- Body of a robot's wrist joint, with a side port to the joint before it. Datum: where both axes cross; z toward the cap, x out of the port.
- Gear: 70 mm diameter, z −44.5 to its seat at −25.5, eight M3 on a 64 mm circle.
- Shaft seal 23 x 3 mm behind that seat; bearing 26 x 5 mm from z −21.
- Stator: 50 mm diameter, z −12.5 to −4.5.
- Bearing plate: 50 mm spigot, 68 mm flange seated at z 2.5, four M3 on a 59 mm circle.
- Cap: fits a 77 mm barrel whose rim slopes 22°, crosses the axis at z 24.5 and is highest over the port.
- Port: a 64.97 mm spigot ends at x 74.2, with eight radial M3 threads 4 mm from its end and a 3 mm dowel facing the cap.
- Seals: a rubber band, 72.4 mm bore, 76 mm outside and 8 mm wide, stretches over the port's lip and presses a 0.8 mm PTFE ring onto the mouth of the joint before it, which turns at x 82.2. A like ring rubs on this housing's own mouth at z −44.5.
- Wires pass from port to cap.
- 28 N m peak, IP54, low mass. 5,000 a year.

Two barrels meeting square, with a web across one of them, leave a hollow that no straight core can clear. I gravity die cast the housing in A356 over a sand core, then turn, mill, drill and paint it.

A 6 mm web separates gear and motor. It takes the gear's screws on one side and carries the bearing's hub on the other. A sleeve with a 3.5 mm wall stands on it round the stator, and four ribs beside the sleeve hold the bearing plate's threads. The rest is hollow, which saves mass and leaves the wires their way from the port.

The barrel's wall is 3.5 mm round the gear. A 6 mm blend joins barrel and port.

The port ends in a lip of 65 mm bore, 4.2 mm thick and 7.7 mm long, that slides over the spigot. Eight countersunk holes let the screws pull it down tight, with their heads sunk flush. A slot, open at the lip's end, finds the dowel.

CAD program (CadQuery, mm):

```python
"""Long housing."""

import math
import cadquery as cq

WRIST_1_OFFSET = 126.7  # the forearm's centre line to axis 5


class SMALL:
    """A named set of sizes."""

    radius, port_r, blend, mouth, gap = 38.5, 38, 6, -44.5, 8  # housing; gap: the band's groove beyond the mouth
    rim, slant, crown = 24.5, 22, 56  # cap
    gear_r, seat = 35, -25.5  # strain wave unit 14
    seal_r, seal_w = 11.5, 3
    screw, screws, gear_bolt_r = 3, 8, 32
    stator_r, stack = 25, (-12.5, -4.5)  # frameless motor 50 x 8
    bearing_r, bearing_w, preload = 13, 5, (21.4, 25.6, 0.3, 1)
    plate, boss_r, bosses = (1, 2.5, 9), 29.5, (45, 135, 225, 315)  # bearing plate


LONG_PORT = WRIST_1_OFFSET + SMALL.mouth - SMALL.gap
LEAD_IN = 0.5
BOND = 0.025  # a side, for retaining compound
WEB = 6  # between gear and motor
SLEEVE_WALL = 3.5  # round stator and front bearing
END_WALL = 4.5  # behind a port's flange
LIP_BORE_R, LIP_R, LIP_L = 32.5, 36.7, 7.7
LIP_SCREWS = 8
LIP_SCREW_AT = 4
LIP_HEAD_R = 36.65
KEY_D = 3
KEY_PLAY = 0.05
KEY_SLOT_TO = 3.7
SINK_D = 6.72  # ISO 10642 M3
SHOULDER_EDGE = 0.6  # a chamfer beside the band clears the countersink
CLEARANCE = {3: 3.4}
FAR = 300


def sin(degrees):
    return math.sin(math.radians(degrees))


def cos(degrees):
    return math.cos(math.radians(degrees))


def tan(degrees):
    return math.tan(math.radians(degrees))


def contour(*points):
    """(radius, z) points of a turned face; a third number chamfers that corner, the first and last against the end faces."""
    out = []
    for k, (r, z, *size) in enumerate(points):
        if not size:
            out.append((r, z))
            continue
        for near in (points[k - 1] if k else None, points[k + 1] if k + 1 < len(points) else None):
            if near is None:
                out.append((r - size[0], z))
            else:
                share = abs(size[0]) / math.dist((r, z), near[:2])
                out.append((r + (near[0] - r) * share, z + (near[1] - z) * share))
    return out


def turn(outer, inner=None, plane="XZ"):
    """Revolves what lies between two contours, both listed the same way along z."""
    inner = inner or [(0, outer[0][1]), (0, outer[-1][1])]
    return cq.Workplane(plane).polyline([*outer, *reversed(inner)]).close().revolve(360, (0, 0), (0, 1))


def port_frame(x):
    """At x on a port's axis, for contours whose z points into the casting."""
    return cq.Plane(origin=(x, 0, 0), xDir=(0, 0, 1), normal=(0, -1, 0))


def housing_skin(j):
    """Barrel and port with their blend, too long at all three ends."""
    barrel = cq.Workplane("XY").cylinder(FAR, j.radius).rotate((0, 0, 0), (0, 0, 1), 170)
    port_plane = cq.Plane(origin=(0, 0, 0), xDir=(0, cos(80), sin(80)), normal=(1, 0, 0))
    return (
        barrel.union(cq.Workplane(port_plane).circle(j.port_r).extrude(FAR / 2))
        .edges()
        .filter(lambda e: e.geomType() not in ("LINE", "CIRCLE"))
        .fillet(j.blend)
    )


def housing_room(j, port):
    """The cored hollow behind the web: barrel and port, less the stator's sleeve, its four ribs and the bearing's hub."""
    room_r, floor, sleeve_top = j.gear_r - 1, j.seat + WEB, j.plate[1] + 1
    port_bore = LIP_BORE_R - 3
    ribs = (
        cq.Workplane("XY", origin=(0, 0, floor))
        .polarArray(j.stator_r, j.bosses[0], 360, len(j.bosses))
        .rect(j.radius, 2 * j.screw + 0.5, centered=(False, True))
        .extrude(sleeve_top - floor)
        .intersect(cq.Workplane("XY", origin=(0, 0, floor)).circle(j.gear_r - 0.1).extrude(sleeve_top - floor))
    )
    return (
        turn(
            [(port_bore, -j.gap - 2), (port_bore, END_WALL), (room_r - 2.5, END_WALL), (room_r - 0.5, END_WALL + 2), (room_r - 0.5, port)],
            plane=port_frame(port),
        )
        .cut(turn([(j.radius - 0.2, j.mouth), (j.radius - 0.2, floor)]))  # the gear's wall runs on across the port
        .union(turn([(room_r, floor), (room_r, j.crown + 10)]))
        .cut(turn(
            [(j.stator_r + SLEEVE_WALL, floor), (j.stator_r + SLEEVE_WALL, sleeve_top)],
            [(j.stator_r - 1, floor), (j.stator_r - 1, sleeve_top)],
        ))
        .cut(turn([(j.bearing_r + SLEEVE_WALL, floor), (j.bearing_r + SLEEVE_WALL - 0.5, j.front_bearing + j.bearing_w)]))
        .edges("%CIRCLE")
        .filter(lambda e: abs(e.Center().z - floor) < 0.01 and e.radius() < room_r - 1)
        .fillet(1.5)
        .cut(ribs)
    )


def gear_bore(j):
    return contour((j.gear_r, j.mouth, -LEAD_IN), (j.gear_r, j.seat), (j.seal_r, j.seat, LEAD_IN), (j.seal_r, j.spring_seat))


def motor_bore(j):
    seat_r = j.stator_r + BOND
    return contour((j.stator_r - 1.5, j.stack[0]), (seat_r, j.stack[0]), (seat_r, j.plate[1], LEAD_IN), (j.gear_r, j.plate[1]), (j.gear_r, j.crown))


def bearing_bore(j):
    return contour((j.bearing_r, j.spring_seat), (j.bearing_r, j.front_bearing + j.bearing_w, -LEAD_IN))


def lip_contours():
    return contour((LIP_R, -LIP_L, 0.2), (LIP_R, 0)), contour((LIP_BORE_R, -LIP_L, -LEAD_IN), (LIP_BORE_R, 0))


j = SMALL
j.spring_seat = j.seat + j.seal_w + 0.5
j.front_bearing = j.spring_seat + j.preload[3]
port = LONG_PORT

# barrel and port, trimmed at the mouth, the port's end and the slanted rim
back = -j.radius - 1
side = (
    cq.Workplane("XZ")
    .polyline([(back, j.mouth), (port, j.mouth), (port, j.rim + port * tan(j.slant)), (back, j.rim + back * tan(j.slant))])
    .close()
    .extrude(j.radius + 1, both=True)
)
housing = housing_skin(j).intersect(side).cut(housing_room(j, port))
for bore in (gear_bore, motor_bore, bearing_bore):
    housing = housing.cut(turn(bore(j)))

# screw holes for the gear and the bearing plate
housing = housing.cut(
    cq.Workplane("XY", origin=(0, 0, j.seat))
    .polarArray(j.gear_bolt_r, 180 / j.screws, 360, j.screws)
    .circle(j.screw / 2)
    .extrude(WEB)
)
housing = housing.cut(
    cq.Workplane("XY", origin=(0, 0, j.plate[1]))
    .polarArray(j.boss_r, j.bosses[0], 360, len(j.bosses))
    .circle(j.screw / 2)
    .extrude(-2 * j.screw - 1.5)
)

# the port's shoulder and lip
housing = housing.cut(turn(
    [(j.port_r + 2, 0), (j.port_r + 2, 2 + SHOULDER_EDGE)], [(j.port_r - SHOULDER_EDGE, 0)], port_frame(port)
))
housing = housing.union(turn(*lip_contours(), plane=port_frame(port)))

# countersunk holes and the key's slot in the lip
hole = CLEARANCE[3] / 2
sink = turn(
    [(hole, LIP_BORE_R - LIP_HEAD_R - 1), (hole, hole - SINK_D / 2), (SINK_D / 2 + 0.22, 0.22)]
).translate((port + LIP_SCREW_AT, 0, LIP_HEAD_R))
for k in range(LIP_SCREWS):
    housing = housing.cut(sink.rotate((0, 0, 0), (1, 0, 0), (k + 0.5) * 360 / LIP_SCREWS))
slot_w = KEY_D + KEY_PLAY
housing = housing.cut(
    cq.Workplane("XY", origin=(port + LIP_L, 0, LIP_BORE_R - 1))
    .slot2D(2 * (LIP_L - KEY_SLOT_TO) + slot_w, slot_w)
    .extrude(LIP_R - LIP_BORE_R + 2)
)

result = housing
```
